A drone's battery pack is lowered out of the aircraft and raised into it by a small lift. You design its moving column.

Datum: key axis, at the level of the pack's support with the lift down; mm. The pack, 0.925 kg, stands on two ribs at x ±46, each 32 long, and springs press it down with 38 N. A key 20 wide turns on the axis, flush with the support. Its servo hangs below from M3 screws at (−22/−32,±9) and fills x −36 to 12, y ±14.5, 34 deep.

The lift rises 128 through openings of 110 × 50. The shuttle that has them starts 8 up, and the guide must stay below it. The guide's carriage, 45 high, offers a face at y 22, centred at x −18, z −145, with M3 at ±10 each way. The screw, 8 mm, stands at (29,4) from −175 to −18; its nut has M3 holes at x ±8. Dry, some dust. 3,000 a year.

The support must rise 128 mm through the shuttle while the carriage stays beneath it. So the column is tall: the carriage sits at its foot, and at the top of the stroke still ends 3 mm below the shuttle.

One strip of 3 mm aluminium, laser-cut and bent twice, makes everything. The top flange is the table, 104 × 44 mm: it passes the openings with 3 mm a side and is long enough for the pack's ribs. The upright wall lies against the carriage at y 22. The bottom flange, with its upper face at −165, takes the nut, which then stays on the screw for the whole stroke.

Pack and springs press with 47 N, about 19 mm from the wall. Over 104 mm of sheet that bends the table's root with 6 MPa, so strength is no worry.

A 21 mm hole gives the key 0.5 mm all round. The M3 screws pass 3.4 mm holes.

CAD program (FreeCAD, mm):

```python
"""Lift column. Its top flange is the table on which the pack stands. The brief's datum, the key axis at the pack's support, is at (-15, 0, 282) here."""

import FreeCAD as App
import Part
from FreeCAD import Vector

SHEET = 3
CLEAR = {2: 2.4, 3: 3.4, 4: 4.5, 5: 5.5, 6: 6.6, 10: 11}  # clearance holes
PACK_X = -15
RAIL_H = 13
CARRIAGE_HOLES = (10, 10)
MOTOR_AXIS = 31
NUT_HOLES = 8
TABLE_Z = 282
TABLE = (104, 44)
COLUMN_FOOT = 114
LIFT_RAIL_X, LIFT_SCREW_X, LIFT_CARRIAGE_Z = -18, 29, 137
TOWER_Y = TABLE[1] / 2 + RAIL_H
SERVO_SCREWS = [(x, y) for x in (-22, -32) for y in (9, -9)]
KEY_D = 23


def four(x, y):
    return [(x, y), (-x, y), (-x, -y), (x, -y)]


def bend(shape, corners, radius):
    """Round the edges along x that pass through the corners (y, z)."""
    edges = [e for e in shape.Edges
             if e.BoundBox.XLength > 1
             and any(abs(e.CenterOfMass.y - y) < 1e-3 and abs(e.CenterOfMass.z - z) < 1e-3 for y, z in corners)]
    return shape.makeFillet(radius, edges)


def hole(radius, at, up=Vector(0, 0, 1)):
    """A cutter through the sheet whose face is at that point and looks along up."""
    return Part.makeCylinder(radius, SHEET + 2, at + up, up * -1)


LIFT_CARRIAGE = Vector(PACK_X + LIFT_RAIL_X, TOWER_Y, LIFT_CARRIAGE_Z)
LIFT_NUT = Vector(PACK_X + LIFT_SCREW_X, TOWER_Y - MOTOR_AXIS, COLUMN_FOOT + SHEET)

length, y = TABLE[0], TABLE[1] / 2
section = [(-14, COLUMN_FOOT), (y, COLUMN_FOOT), (y, TABLE_Z), (-y, TABLE_Z),
           (-y, TABLE_Z - SHEET), (y - SHEET, TABLE_Z - SHEET), (y - SHEET, COLUMN_FOOT + SHEET), (-14, COLUMN_FOOT + SHEET)]
points = [Vector(PACK_X - length / 2, py, pz) for py, pz in section]
column = Part.Face(Part.makePolygon(points + points[:1])).extrude(Vector(length, 0, 0))
column = bend(column, section[1:3], 2 * SHEET)
column = bend(column, section[5:7], SHEET)

holes = [hole(KEY_D / 2 - 1, Vector(PACK_X, 0, TABLE_Z)),
         hole(8.8 / 2, LIFT_NUT)]
holes += [hole(CLEAR[3] / 2, Vector(PACK_X + sx, sy, TABLE_Z)) for sx, sy in SERVO_SCREWS]
holes += [hole(CLEAR[3] / 2, LIFT_NUT + Vector(sx, 0, 0)) for sx in (NUT_HOLES, -NUT_HOLES)]
holes += [hole(CLEAR[3] / 2, LIFT_CARRIAGE + Vector(sx, -RAIL_H, sz), Vector(0, 1, 0)) for sz, sx in four(*CARRIAGE_HOLES)]

result = column.cut(holes)
Part.show(result)
```
